Roof of a folding quadcopter; x right, y aft, z up from the floor under the rotors' centre, in mm. It meets the lower shell at z 43.5: 61 wide at the nose (y −65), 64 at y −30, 45 at y −14, 38 from y 30 to 61. Thread-forming 1.7 screws rise at (±25, −48) from a face at z 42.2, at (±10, 56) from one at z 37, and through two hinge posts at (±25.8, −29.8). Steady each post (6.6 across, top at z 42.6) and take an 8.6 mm washer's 18 N at z 41.4. The arm's 12 mm ring, top at z 40.2, turns a 0.65 deep V groove toward the nose when open or folded; hold it with about 0.06 N m. House half of each 5 mm headlight (x ±22), a flanged 9.4 mm button (0, 10) and an 8.4 × 5 socket (0, −31), into which an obstacle head plugs from above; seat its underside at z 50.5. Hold the top of the barometer's 6 × 6 foam pad at (0, 26), z 44.4. Bridges at y 40 shed 1.6 W. 200,000 a year.

Nearly everything meets this roof from below, so it is one ABS moulding that opens downward and parts at the seam. Walls are 1.2 mm, and bosses and ribs taper so that they leave the tool.

Over each post hangs a sleeve, 8.7 mm across at its face. It fits closely over the post's top 1.2 mm, seats the washer, and surrounds the screw's boss.

The arm is held by a tongue moulded beside the sleeve, which saves a separate spring. It reaches 2 mm below the ring's top, and its 45 degree crest is wider than the groove, so it stays pressed in by 0.15 mm. The leaf thickens from 1.25 to 1.4 mm and widens from 4.2 to 6.6 mm toward its root, where bending is greatest. A 0.8 mm fillet joins it to its foot. The holding torque must be tried on the first mouldings.

The button runs in a 9.7 mm guide whose lower end stops its flange. Four slots, 11 x 1.3 mm, let heat out over the bridges.

CAD program (FreeCAD, mm):

```python
"""Upper shell."""

import math
import FreeCAD as App
import Part
from FreeCAD import Vector

WALL = 1.2                      # shells
DRAFT = 1
PIN_DRAFT = 0.6                 # bosses and ribs
SHELL_SCREW = dict(pilot=1.35, boss=3.8)    # 1.7 mm thread-forming screw
ARM_LENGTH = 75
FRONT_MOTOR = (92, -65, 29.5)   # z: the arm's underside
FRONT_SWEEP = -28
RING_TOP = 10.7
RING_D = 12
POST_D = 6.8
SLEEVE_D = 8.7
SLEEVE_LAP = 1.2
WASHER_SEAT = 9.7
WASHER_FITTED = 2.2
DETENT_AT = 70                  # from the open arm to the tongue
TONGUE_WIDE, TONGUE_THICK, TONGUE_LAP = (4.2, 6.6), (1.25, 1.4), 2       # over the ring and at the root
FRONT_TONGUE, TONGUE_FILLET = 9, 0.8      # from the ring's top to the level foot that the tongue is rounded into
CATCH_DEEP, CATCH_CREST, CATCH_FLANK = 0.65, 0.6, 45        # greased, an open arm lets go at 0.06 to 0.08 N m
SEAM = 43.5
NOSE = -65
BROW = -60
TAIL = 61
LAMP_X, BARREL_D, LAMP_D = 22, 17, 5
BARREL_STEPS = [(7.5, 0.6), (5.2, 1.3), (3.7, 1.9)]     # radius, depth
BARREL_ROWS = [(NOSE - 0.5, 30.5, 8.5, 8.5, 2, 2), (-58, 30.5, 8.5, 8.5, 2, 2), (-48, 30.8, 8.5, 9.4, 2.05, 2.2), (-38, 31.6, 8.4, 11.2, 2.3, 2.7), (-30, 32, 7.9, 12, 2.5, 3),
               (-24.5, 30, 7.3, 11.7, 2.5, 3), (-19.5, 25.2, 6.8, 10.6, 2.5, 2.8), (-14, 22.6, 6.4, 9, 2.5, 2.5),
               (-4, 22, 5.8, 8.4, 2.4, 2.3), (8, 21.7, 5, 7.8, 2.3, 2.2), (19, 20.5, 4, 6.2, 2.2, 2.1), (29, 17.9, 3, 4, 2.2, 2.1)]
BARREL_IN = LAMP_X - BARREL_D / 2
ROOF_ROWS = [(BROW, 5, 2.8, 9.5, 2.8, 12, 2.8, 13.6, 3.3, 16.2, 6.2, 17.9, 6, 18.2, 2.5, 18.3),
             (-51, 4.6, 4.6, 8.5, 4.6, 11.5, 4.5, 13.4, 4.6, 16.2, 6.4, 17.9, 6, 18.2, 2.5, 18.3),
             (-41, 4.3, 6.3, 8, 6.3, 11, 6, 13, 5.6, 16, 6.2, 17.9, 5.6, 18.25, 2.5, 18.35),
             (-28, 4.3, 6.7, 8, 6.7, 11, 6.5, 13, 5.9, 16, 5.7, 18, 5, 18.3, 2.3, 18.4),
             (-12, 4.3, 7.3, 8.6, 7.3, 11, 7, 12.4, 5.9, 16, 5.3, 18.2, 4.3, 18.45, 2, 18.55),
             (8, 4, 8.8, 7.8, 8.8, 10, 8.3, 11.5, 6.2, 15.6, 5.2, 18.4, 4, 18.65, 1.9, 18.75),
             (34, 3.6, 8, 6.8, 8, 9, 7.6, 10.6, 5.7, 15.4, 4.7, 18.65, 3.6, 18.9, 1.8, 19),
             (52, 3.6, 6.3, 6.6, 6.3, 8.8, 6, 10.4, 4.8, 15.4, 4.1, 18.8, 3.2, 19.05, 1.6, 19.15),
             (TAIL - 0.4, 3.6, 4.6, 6.6, 4.6, 8.8, 4.4, 10.4, 3.8, 15.4, 3.4, 18.8, 2.8, 19.05, 1.4, 19.15)]
NOSE_SCREW, NOSE_SEAT = (25, -48), 41
TAIL_SCREW, TAIL_SEAT = (10, 56), 35.8
VENT_WIDE = 1.3
BUTTON_AT = 10
BUTTON_D = 9.4
BUTTON_STOP = 49.8
ROOF_VENTS = (36, 39, 42, 45)
BAROMETER_AT = (0, 26)
BAROMETER_SEAT = 44.4
HEAD_AT = (0, -31, 55.6)
HEAD_HIGH = 10.2
HEAD_SOCKET = (8.4, 5, 6)
BAROMETER_PAD = (6, 6, 4, 1)


def tan(degrees):
    return math.tan(math.radians(degrees))


def polar(radius, degrees):
    return radius * math.cos(math.radians(degrees)), radius * math.sin(math.radians(degrees))


def facing(at, degrees):
    """The floor's placement with its origin at a place, and its x turned that way."""
    return App.Placement(Vector(at[0], at[1], 0), App.Rotation(Vector(0, 0, 1), degrees))


def pin(at, z0, z1, d, draft=0.0):
    """A round boss or core pin, d across at z0; it narrows toward z1 by the draft."""
    base, high = Vector(at[0], at[1], z0), z1 - z0
    if draft:
        return Part.makeCone(d / 2, d / 2 - high * tan(draft), high, base)
    return Part.makeCylinder(d / 2, high, base)


def oblong(x0, x1, y0, y1, r=0.0):
    return [(x0, y0, r), (x1, y0, r), (x1, y1, r), (x0, y1, r)]


def centred(x, y, wide, long, r=0.0):
    return oblong(x - wide / 2, x + wide / 2, y - long / 2, y + long / 2, r)


def outline(corners, z=0.0, inset=0.0):
    """A closed wire through anticlockwise corners (x, y, radius), moved inward by inset."""
    place = lambda p: Vector(p.x, p.y, z)
    spots, turns = [Vector(c[0], c[1], 0) for c in corners], []
    for k, corner in enumerate(corners):
        a, b = (spots[k] - spots[k - 1]).normalize(), (spots[(k + 1) % len(spots)] - spots[k]).normalize()
        bend, inward = math.atan2(a.cross(b).z, a.dot(b)), Vector(-a.y - b.y, a.x + b.x, 0).normalize()
        tip, hand = spots[k] + inward * (inset / math.cos(bend / 2)), math.copysign(1, bend)
        r = max(corner[2] - hand * inset, 0.15) if len(corner) > 2 and corner[2] else 0
        back = r * abs(math.tan(bend / 2))
        turns.append((tip - a * back, tip + inward * (hand * r * (1 / math.cos(bend / 2) - 1)), tip + b * back, r))
    edges = []
    for (start, middle, end, r), following in zip(turns, turns[1:] + turns[:1]):
        if r:
            edges.append(Part.Arc(place(start), place(middle), place(end)).toShape())
        if (following[0] - end).Length > 1e-6:
            edges.append(Part.LineSegment(place(end), place(following[0])).toShape())
    return Part.Wire(edges)


def stack(*levels):
    """A ruled solid through outlines, each given as (corners, height, inset)."""
    return Part.makeLoft([outline(*level) for level in levels], True, True)


def prism(corners, z0, z1, draft, inset=0.0):
    """An outline at z0, drawn out to z1; it narrows by the draft."""
    return stack((corners, z0, inset), (corners, z1, inset + abs(z1 - z0) * tan(draft)))


def block(x0, x1, y0, y1, z0, z1):
    return Part.makeBox(x1 - x0, y1 - y0, z1 - z0, Vector(x0, y0, z0))


def eased(rows, count):
    """Rows at even steps, on curves that pass through the given ones and never overshoot."""
    steps = [math.hypot(b[0] - a[0], b[1] - a[1]) for a, b in zip(rows, rows[1:])]
    rates = [[(v - u) / h for u, v in zip(a, b)] for a, b, h in zip(rows, rows[1:], steps)]
    slopes = [rates[0], *([2 * p * q / (p + q) if p * q > 0 else 0 for p, q in zip(a, b)] for a, b in zip(rates, rates[1:])), rates[-1]]
    out = []
    for i in range(count):
        s, k = i * sum(steps) / (count - 1), 0
        while k < len(steps) - 1 and s > steps[k]:
            s, k = s - steps[k], k + 1
        t, h = s / steps[k], steps[k]
        out.append([(1 + 2 * t) * (1 - t) ** 2 * a + t * (1 - t) ** 2 * h * p + t * t * (3 - 2 * t) * b + t * t * (t - 1) * h * q
                    for a, b, p, q in zip(rows[k], rows[k + 1], slopes[k], slopes[k + 1])])
    return out


def arch(poles, y, rake=0.0):
    """A section across the body: a spline on poles (x, height from the seam), closed by a line; rake leans its plane."""
    points = [Vector(x, y + rake * h, SEAM + h) for x, h in poles]
    spans = len(points) - 3
    curve = Part.BSplineCurve()
    curve.buildFromPolesMultsKnots(points, [4] + [1] * (spans - 1) + [4], [float(i) for i in range(spans + 1)], False, 3)
    return Part.Wire([curve.toShape(), Part.LineSegment(points[-1], points[0]).toShape()])


def barrel(side, wall=0.0, skirt=1.0):
    """A headlight barrel that swells into the front hinge's housing, above the seam; with wall, the room in it."""
    rows = [(y, edge, high, full) for y, edge, high, _, full, _ in BARREL_ROWS]
    if wall:
        rows[0], rows[-1] = (NOSE + BARREL_STEPS[-1][1] + wall, *rows[0][1:]), (rows[-1][0] - wall, *rows[-1][1:])
    rows, sections = eased(rows, 26), []
    for k, (y, edge, high, full) in enumerate(rows):
        before, after = rows[max(k - 1, 0)], rows[min(k + 1, len(rows) - 1)]
        turn = math.atan2(before[1] - after[1], after[0] - before[0])
        x0, x1, high = BARREL_IN + wall - 4 * min(max(y + 30, 0) / 20, 1), edge - wall * math.cos(turn), high - wall
        lean, poles = tan(1.5) / math.cos(turn), []
        for angle in (7.5 + 15 * i for i in range(12)):
            u, v = (math.copysign(abs(c) ** (2 / full), c) * 1.0115 ** (2 / full) for c in polar(1, angle))
            poles.append(((x0 + x1) / 2 + u * ((x1 - x0) / 2 - lean * high * v * (abs(u) > 0.9)), v * high))
        poles = [(x1 + lean * skirt, -skirt), (x1, 0), *poles, (x0, 0), (x0 - lean * skirt, -skirt)]
        sections.append(arch([(side * x, h) for x, h in poles], y - wall * max(math.sin(turn), 0), tan(2) * (k == 0)))
    return Part.makeLoft(sections, True, False, False, 8)


def hull(wall=0.0, skirt=1.5):
    """The middle of the body: the roof with its spine; with wall, the room in it."""
    rows = list(ROOF_ROWS)
    rows[0], rows[-1] = (rows[0][0] + wall, *rows[0][1:]), (rows[-1][0] - wall, *rows[-1][1:])
    rows, sections = eased(rows, 18), []
    for k, (y, *sizes) in enumerate(rows):
        before, after = rows[max(k - 1, 0)], rows[min(k + 1, len(rows) - 1)]
        steep = math.hypot(1, (after[2] - before[2]) / (after[0] - before[0]))
        half = [(0, sizes[1]), *zip(sizes[0:-1:2], sizes[1::2]), (sizes[-1], 0), (sizes[-1] + skirt * tan(2), -skirt)]
        inner = [(0, sizes[1] - wall * steep)]
        for a, b, c in zip(half, half[1:], half[2:]):
            p, q = Vector(b[0] - a[0], b[1] - a[1], 0).normalize(), Vector(c[0] - b[0], c[1] - b[1], 0).normalize()
            way = Vector(p.y + q.y, -p.x - q.x, 0) * (1 / (1 + max(p.dot(q), 0.5)))
            inner.append((b[0] + wall * way.x, b[1] + wall * way.y * steep))
        inner.append((half[-1][0] - wall, -skirt))
        rake = tan(4) * (k == 0) - tan(2) * (k == len(rows) - 1)
        sections.append(arch([*((-x, h) for x, h in inner[:0:-1]), *inner], y, rake))
    return Part.makeLoft(sections, True, False, False, 8)


class Corner:
    """One of the front arms: where its hinge lies, and where its detent and the parts over its ring stand."""

    def __init__(self, side):
        x, y, self.z = FRONT_MOTOR
        self.side, self.heading = side, FRONT_SWEEP if side > 0 else 180 - FRONT_SWEEP
        self.hinge = tuple(m - v for m, v in zip((side * x, y), polar(ARM_LENGTH, self.heading)))
        self.detent = facing(self.hinge, self.heading - side * DETENT_AT)
        self.collar = self.z + WASHER_SEAT + WASHER_FITTED
        self.post_top, self.tongue_foot = self.collar + SLEEVE_LAP, self.z + RING_TOP + FRONT_TONGUE


SIDES = (-1, 1)
FRONTS = [Corner(side) for side in SIDES]


def catch(back):
    """The V of a detent, from its crest inside the ring's rim out to that radius."""
    crest, half = RING_D / 2 - CATCH_DEEP, CATCH_CREST / 2
    flare = half + (back - crest) / tan(CATCH_FLANK)
    return [(crest, -half), (back, -flare), (back, flare), (crest, half)]


def hinge_keeper(corner, top):
    """What hangs over a ring: a sleeve that fits round the post's top and seats the wave washer, ribbed to the screw's boss; and the detent's tongue, whose foot joins the sleeve."""
    sleeve = pin((0, 0), corner.collar, top, SLEEVE_D, -PIN_DRAFT).cut(pin((0, 0), corner.collar - 0.5, top + 1, POST_D + 0.02, PIN_DRAFT))
    rib = prism(oblong(1, POST_D / 2 + 0.4, -0.45, 0.45), corner.post_top, top, -PIN_DRAFT)
    ribs = [rib.rotated(Vector(0, 0, 0), Vector(0, 0, 1), turn) for turn in (0, 120, 240)]
    sleeve = sleeve.fuse([pin((0, 0), corner.post_top, top, SHELL_SCREW["boss"], -PIN_DRAFT), *ribs])

    crest, rim, root = RING_D / 2 - CATCH_DEEP, corner.z + RING_TOP, corner.tongue_foot
    middle = crest + TONGUE_THICK[0] / 2
    tip, leaf = catch(crest + TONGUE_THICK[0]), [centred(middle, 0, thick, wide) for wide, thick in zip(TONGUE_WIDE, TONGUE_THICK)]
    tongue = stack((tip, rim - TONGUE_LAP, 0.03), (tip, rim + 0.3, 0), (leaf[0], rim + 2, -0.02), (leaf[1], root, -0.02))
    foot = oblong(SLEEVE_D / 2 + 0.4, crest + sum(TONGUE_THICK) / 2, -TONGUE_WIDE[1] / 2, TONGUE_WIDE[1] / 2)
    tongue = tongue.fuse(prism(foot, root, top, -PIN_DRAFT, -TONGUE_FILLET - 0.1))
    # the tongue's outline where it meets its foot
    joint = [e for e in tongue.Edges if abs(e.CenterOfMass.z - root) < 1e-3
             and abs(e.CenterOfMass.x - middle) < TONGUE_THICK[1] / 2 + 0.1 and abs(e.CenterOfMass.y) < TONGUE_WIDE[1] / 2 + 0.1]
    tongue = tongue.makeFillet(TONGUE_FILLET, joint)
    return [sleeve.transformed(facing(corner.hinge, 90 + corner.side * 90).toMatrix()), tongue.transformed(corner.detent.toMatrix())]


def pilot(at, face, size, floor):
    """The core hole for a thread-forming screw, upward from a boss's face; it tapers on to the wall so that the skin doesn't sink."""
    return pin(at, face - 0.2, floor, size["pilot"] + 0.05, PIN_DRAFT)


def lamp_face(side):
    """The stepped rings of a headlight, and the hole for its lamp."""
    profile = [(0, 2), (11, 2), (11, -0.4), (BARREL_STEPS[0][0], 0)]
    for (radius, deep), (inner, _) in zip(BARREL_STEPS, [*BARREL_STEPS[1:], (LAMP_D / 2 + 0.05, 0)]):
        profile += [(radius, 0.15 - deep), (inner, -deep)]
    profile += [(LAMP_D / 2 + 0.05, -5), (0, -5), profile[0]]
    wire = Part.makePolygon([Vector(side * LAMP_X, NOSE - h, SEAM - r) for r, h in profile])
    return Part.Face(wire).revolve(Vector(side * LAMP_X, NOSE, SEAM), Vector(0, -1, 0), 360)


def vent(y):
    """A slot across the roof."""
    r, x, z = VENT_WIDE / 2, (11 - VENT_WIDE) / 2, SEAM + 2
    edges = [Part.LineSegment(Vector(-x, y - r, z), Vector(x, y - r, z)),
             Part.Arc(Vector(x, y - r, z), Vector(x + r, y, z), Vector(x, y + r, z)),
             Part.LineSegment(Vector(x, y + r, z), Vector(-x, y + r, z)),
             Part.Arc(Vector(-x, y + r, z), Vector(-x - r, y, z), Vector(-x, y - r, z))]
    return Part.Face(Part.Wire([edge.toShape() for edge in edges])).extrude(Vector(0, 0, 10))


plinth = HEAD_AT[2] - HEAD_HIGH / 2
shell = hull().fuse([barrel(side) for side in SIDES])
shell = shell.fuse(prism(centred(0, HEAD_AT[1] + 1, 14, 15, 3), plinth, plinth - 1.2, -20))        # seat of the obstacle head
shell = shell.cut([hull(WALL, 2.5), *(barrel(side, WALL, 3) for side in SIDES)])
shell = shell.cut([block(-40, 40, NOSE - 5, TAIL + 5, SEAM - 5, SEAM), *(lamp_face(side) for side in SIDES)])

for corner in FRONTS:       # hinge keepers and nose bosses
    inside, nose = barrel(corner.side, WALL / 2, 10), (corner.side * NOSE_SCREW[0], NOSE_SCREW[1])
    hanging = [*hinge_keeper(corner, SEAM + 10), pin(nose, NOSE_SEAT + WALL, SEAM + 10, SHELL_SCREW["boss"], -PIN_DRAFT)]
    shell = shell.fuse([part.common(inside) for part in hanging])
    shell = shell.cut([pilot(corner.hinge, corner.post_top, SHELL_SCREW, SEAM + 6.3), pilot(nose, NOSE_SEAT + WALL, SHELL_SCREW, SEAM + 6.4)])

tails = [(side * TAIL_SCREW[0], TAIL_SCREW[1]) for side in SIDES]       # tail bosses, button guide, socket pocket and the seat of the barometer's pad
hanging = [*(pin(at, TAIL_SEAT + WALL, SEAM + 10, SHELL_SCREW["boss"], -PIN_DRAFT) for at in tails),
           pin((0, BUTTON_AT), BUTTON_STOP, SEAM + 12, BUTTON_D + 2.5, -DRAFT),
           prism(centred(0, HEAD_AT[1], HEAD_SOCKET[0] + 2.1, HEAD_SOCKET[1] + 2.1, 1), plinth - 3, SEAM + 10, -DRAFT),
           pin(BAROMETER_AT, BAROMETER_SEAT, SEAM + 12, BAROMETER_PAD[0] + 0.4, -PIN_DRAFT).cut(pin(BAROMETER_AT, SEAM, SEAM + 13, BAROMETER_PAD[0] - 1.6, PIN_DRAFT))]
inside = hull(WALL / 2, 10)
shell = shell.fuse([part.common(inside) for part in hanging])
socket_wide, socket_long = HEAD_SOCKET[0] + 0.1, HEAD_SOCKET[1] + 0.1
shell = shell.cut([*(pilot(at, TAIL_SEAT + WALL, SHELL_SCREW, SEAM + 3.2) for at in tails),
                   pin((0, BUTTON_AT), SEAM, SEAM + 12, BUTTON_D + 0.3),
                   pin((0, BUTTON_AT), BUTTON_STOP - 0.1, BUTTON_STOP + 0.5, BUTTON_D + 1.1, 40),
                   block(-socket_wide / 2, socket_wide / 2, HEAD_AT[1] - socket_long / 2, HEAD_AT[1] + socket_long / 2, SEAM, SEAM + 12)])
shell = shell.cut([vent(y) for y in ROOF_VENTS])        # vents over the bridges

result = shell.removeSplitter()
Part.show(result)
```
